Each side of a robot's lower arm is a shallow tray that needs closing: one holds belts, the other cables. 1,200 covers are needed a year.
- Origin at the shoulder axis on the tray's rim face; the elbow axis is at x -260 mm.
- The rim's outline runs round a 65 mm radius at the shoulder and 56.5 mm at the elbow, with a waist 86 mm wide.
- M4 threads, 8 mm deep, at (59.5, 0), (0, ±59.5), (-55, ±38), (-210, ±38), (-260, ±51) and (-311, 0).
- Pulleys stand 11 mm above the rim face and turn at up to 6,000 rpm.
- A number plate, 41 × 57 mm, is glued outside near the elbow, centred at x -254, and needs a flat.
- Dealers take the covers off for service, so the screws must be easy to reach.

The outline and the hole pattern are symmetrical about the line from shoulder to elbow, so one cover fits both sides. At 1,200 a year that pays for a permanent metal die, and I cast it in A356 with the hollow side up. Only the rim is faced and the ten holes drilled.

The height follows from the pulleys: 11 mm, plus 3 mm of clearance, plus a 4 mm roof makes 18 mm. From a 3 mm lip the sides lean in to a flat crown, which gives them draft, and a seat for the number plate. The lip itself narrows by 1° toward the crown, 0.05 mm a side over its 3 mm: with upright sides it would have no draft, and would drag in the metal die.

Each screw sits in a well, 11.4 mm across at its floor and widening upward by 8° a side so that the casting releases. The floor is 3.2 mm thick. An M4 × 10 screw therefore has 6.8 mm in the thread and cannot bottom in the 8 mm hole.

The part in build123d (millimetres):

```python
"""Arm cover."""

import math
from collections import namedtuple
from functools import cache
from build123d import *

Holes = namedtuple("Holes", "plane spots d depth kind")
PITCH = {3: 0.5, 4: 0.7, 5: 0.8, 6: 1.0, 8: 0.5}  # M8 is a fine thread here
CLEAR = {3: 3.4, 4: 4.5, 6: 6.6}
RUN_OUT = 2  # pitches of core hole under a blind thread
LEAD_IN = 0.5
REAM_STOCK = 0.2
REAM_RUN_OUT = 1.5
DRAFT = 1
SLOPE = math.tan(math.radians(DRAFT))


def top(z, x=0, y=0):
    return Plane((x, y, z), (1, 0, 0), (0, 0, 1))


def under(z, x=0, y=0):
    return Plane((x, y, z), (1, 0, 0), (0, 0, -1))


def spun(plane, angle, u=0, v=0):
    """The plane, moved to (u, v) and turned about its normal."""
    return Plane(plane.location * Pos(u, v) * Rot(0, 0, angle))


def grid(us, vs):
    return [(u, v) for u in us for v in vs]


ARM_LENGTH = 260
DOWEL_FLOAT = 0.4  # a "long" hole is drawn out by so much along x
DOWEL_SLIP = 0.02  # and is so much wider than its nominal size
SHOULDER_R = 65
ELBOW_R = 56.5
WAIST = 43
ARM_RIM = [(0, 0, SHOULDER_R), (-66, WAIST + 30, -30), (-205, WAIST + 50, -50), (-ARM_LENGTH, 0, ELBOW_R), (-205, -WAIST - 50, -50), (-66, -WAIST - 30, -30)]
ARM_CROWN = [(0, 0, 35), (-60, 179, -150), (-205, 179, -150), (-ARM_LENGTH, 0, 33.5), (-205, -179, -150), (-60, -179, -150)]
ARM_COVER_H, ARM_COVER_LIP, ARM_COVER_WALL = 18, 3, 4
ARM_COVER_SPOTS = [(59.5, 0), *grid([0], [-59.5, 59.5]), *grid([-55, -210], [-38, 38]), *grid([-ARM_LENGTH], [-51, 51]), (-ARM_LENGTH - 51, 0)]


def contour(circles, inset=0.0):
    """The face inside a band laid anticlockwise round circles (x, y, r)."""
    rounds = [(Vector(x, y), r - inset) for x, y, r in circles]
    pairs = list(zip(rounds, rounds[1:] + rounds[:1]))
    normals, edges = [], []
    for (a, ra), (b, rb) in pairs:
        along, lean = (b - a).normalized(), (ra - rb) / (b - a).length
        normals.append(along * lean + Vector(along.Y, -along.X) * math.sqrt(1 - lean**2))
    for k, ((a, ra), (b, rb)) in enumerate(pairs):
        come, go = normals[k - 1], normals[k]
        if ra:
            edges.append(Edge.make_tangent_arc(a + come * ra, Vector(-come.Y, come.X), a + go * ra))
        edges.append(Edge.make_line(a + go * ra, b + go * rb))
    return Face(Wire(edges))


def rounded(corners):
    """A polygon through corners (x, y, radius), anticlockwise."""
    points, circles = [Vector(x, y) for x, y, _ in corners], []
    for k, (_, _, r) in enumerate(corners):
        a, b = (points[k - 1] - points[k]).normalized(), (points[(k + 1) % len(points)] - points[k]).normalized()
        sine = b.cross(a).Z
        centre = points[k] + (a + b) * (r / abs(sine) if r else 0)
        circles.append((centre.X, centre.Y, math.copysign(r, sine)))
    return contour(circles)


def oblong(x0, x1, y0, y1, r):
    return rounded([(x0, y0, r), (x1, y0, r), (x1, y1, r), (x0, y1, r)])


def prism(plane, face, length, taper=0):
    way = plane.z_dir * length
    return Solid.extrude_taper(plane * face, way, taper) if taper else Solid.extrude(plane * face, way)


def disc(d, x=0, y=0):
    return Face(Wire.make_circle(d / 2, top(0, x, y)))


def dome(rim, crown, levels):
    """A loft from a rim toward a crown, through levels (height, share of the way, inset)."""
    between = lambda share: [tuple(p + (q - p) * share for p, q in zip(a, b)) for a, b in zip(rim, crown)]
    return Solid.make_loft([top(z) * contour(between(share), inset).outer_wire() for z, share, inset in levels])


def chamfered(profile):
    """A turned profile (r, z) in which a third number breaks that corner."""
    points = []
    for k, (r, z, *size) in enumerate(profile):
        for other in (profile[k - 1], profile[(k + 1) % len(profile)]) if size else [None]:
            step = (Vector(*other[:2]) - Vector(r, z)).normalized() * size[0] if size else Vector()
            points.append((r + step.X, z + step.Y))
    return points


def turned(profile):
    with BuildPart() as part:
        with BuildSketch(Plane.XZ):
            Polygon(*chamfered(profile), align=None)
        revolve(axis=Axis.Z)
    return part.part


def centred(length, width, r):
    return oblong(-length / 2, length / 2, -width / 2, width / 2, r)


def hole_shape(d, depth, kind):
    if kind == "window":
        return prism(under(0), centred(*d), depth)
    if kind == "long":
        return prism(under(0), contour([(way * DOWEL_FLOAT / 2, 0, (d + DOWEL_SLIP) / 2) for way in (1, -1)]), depth)
    wall = [(d / 2, 0), (d / 2, -depth), (0, -depth)]
    if kind == "bore":
        wall[:1] = [(d / 2 + LEAD_IN, 0), (d / 2, -LEAD_IN)]
    if kind in ("tap", "ream blind"):
        core, end = ((d - PITCH[d]) / 2, depth + RUN_OUT * PITCH[d]) if kind == "tap" else (round(d - REAM_STOCK, 1) / 2, depth + REAM_RUN_OUT)
        wall[2:] = [(core, -depth), (core, -end), (0, -end - core * math.tan(math.radians(20)))]
    return turned([(0, 0), *wall][::-1])


def machine(*tables):
    """Cuts holes into the part that is being built."""
    for plane, spots, *sizes in tables:
        tool = hole_shape(*sizes)
        add([plane.location * Pos(u, v) * tool for u, v in spots], mode=Mode.SUBTRACT)


def pierced(spots, d, t):
    return Holes(top(t), spots, d, t, "drill")


ARM_COVER_HOLES = {"screws": pierced(ARM_COVER_SPOTS, CLEAR[4], ARM_COVER_LIP + 0.2)}


@cache
def arm_cover_outside():
    with BuildPart() as part:
        add(dome(ARM_RIM, ARM_CROWN, [(0, 0, 0), (ARM_COVER_LIP, 0, ARM_COVER_LIP * SLOPE)]))  # the lip, with draft
        add(dome(ARM_RIM, ARM_CROWN, [(ARM_COVER_LIP, 0, ARM_COVER_LIP * SLOPE), (11.5, 0.45, 0), (ARM_COVER_H, 1, 0)]))
        add([prism(spun(ARM_COVER_HOLES["screws"].plane, 0, *spot), disc(11.4), ARM_COVER_H, -8) for spot in ARM_COVER_SPOTS], mode=Mode.SUBTRACT)
    return part.part


@cache
def arm_cover_room():
    with BuildPart() as part:
        add(dome(ARM_RIM, ARM_CROWN, [(-3, 0, 6), (7, 0.45, 3), (ARM_COVER_H - ARM_COVER_WALL, 1, 2)]))
        add([prism(top(-4, *spot), disc(16), ARM_COVER_H + 2, -8) for spot in ARM_COVER_SPOTS], mode=Mode.SUBTRACT)
    return part.part


with BuildPart() as part:
    add(arm_cover_outside())
    add(arm_cover_room(), mode=Mode.SUBTRACT)
    machine(*ARM_COVER_HOLES.values())

result = part.part
```
